After a power cut, laboratory staff open a centrifuge's lid lock with an 8 mm hexagon key, put in through a hole in the plastic front. In normal use something has to close that hole.

- The hole is round, 11 mm across, in an upright wall 3 mm thick.
- Behind the wall, 35 mm is free before the lock begins.
- Staff pull the closure out by hand, perhaps years after it was fitted, and push it back afterwards. The whole hole must then be free for the key.
- It must stay in when the front is wiped with 70% ethanol by gloved hands, and should not catch the cloth.
- No other load acts on it.
- One per machine, so 1,000 a year.

A soft plug that snaps into the hole needs no thread and no tool. It is injection-moulded in TPE, which gives enough for the barb to pass the hole and to strip from the mould.

The head is 14 mm across, so it covers the hole's edge by 1.5 mm all round. It is only 1.2 mm high with a rounded rim, and a cloth slides over it.

The neck is 11 mm across and 3 mm long, which fills the hole through the whole wall. Behind the wall a barb swells to 11.6 mm, 0.3 mm proud on each side. The hold is light, but the pull by a fingernail under the head is to be tested. From there the end tapers to 10.4 mm, so it enters the hole before it has to be squeezed.

The shank is hollow with a wall of about 1.3 mm. A solid one would have to be compressed as a whole, while this one folds inward. The bore widens slightly to its open end, so that it leaves the core.

CAD program (CadQuery, mm):

```python
"""Release plug. Covers the way for the emergency key."""

import cadquery as cq

WALL = 3

# A body of revolution through corners (r, z)
result = (
    cq.Workplane("XZ")
    .moveTo(0, 1.2)
    .lineTo(7 - 0.8, 1.2)
    .tangentArcPoint((7, 1.2 - 0.8), relative=False)
    .lineTo(7, 0)
    .lineTo(5.5, 0)
    .lineTo(5.5, -WALL)
    .lineTo(5.8, -WALL - 0.3)
    .lineTo(5.2, -6)
    .lineTo(4.3, -6)
    .lineTo(4.2, 0)
    .lineTo(0, 0)
    .close()
    .revolve(360, (0, 0, 0), (0, 1, 0))
)
```
